Each main landing leg of a small aircraft is a 44.45 mm steel tube that passes 6.35 mm in front of a 3.04 mm bulkhead of 5052 aluminium. Two M8 bolts, 26 mm apart along the leg, go through the leg and the bulkhead. In the hardest landing they carry 22 kN along the leg into the sheet. Design the piece that fills the gap and helps the sheet to bear the bolts. From the midpoint between the bolts, a clamp block on the leg begins 40 mm further up; on the leg's side the bulkhead is otherwise clear for 43 mm around. There are two legs to an aircraft and ten aircraft a year.

Each bolt brings 11 kN. On the bulkhead alone that would be 11,000 / (8 x 3.04) = 452 MPa of bearing, and the hole would stretch. With 6.35 mm more metal it drops to 146 MPa. Filling the gap also means the bolts are not bent across it.

The pad is a plain block of 6061-T6, laser-cut from 6.35 mm plate and welded to the bulkhead all round. It is 62 mm along the leg and 40 mm across, which leaves 18 mm from each hole's centre to the end, about two bolt diameters. It stops 9 mm short of the clamp block, so there is room for the weld.

The edge is about 194 mm long. If a 3 mm fillet took the whole 22 kN, its throat would see about 54 MPa. The 6 mm corners let the weld run round without a stop. The holes are drilled to 8.4 mm after cutting.

CAD program (CadQuery, mm):

```python
"""Leg pad. Fills the room between leg and bulkhead, and bears the cross bolts."""

import cadquery as cq

SIDES = (1, -1)  # the two ways along the leg
CLEAR = {3: 3.4, 4: 4.5, 5: 5.5, 6: 6.6, 8: 8.4}
LEG_PAD = (40, 62, 6.35)
LEG_BOLT_PITCH = 26

LEG_BOLTS = [(0, way * LEG_BOLT_PITCH / 2) for way in SIDES]
thickness = LEG_PAD[2]
radius = 6

result = (
    cq.Workplane("XY")
    .box(*LEG_PAD, centered=(True, True, False))
    .edges("|Z")
    .fillet(radius)
    .faces(">Z")
    .workplane(origin=(0, 0, thickness))
    .pushPoints(LEG_BOLTS)
    .hole(CLEAR[8])
)
```
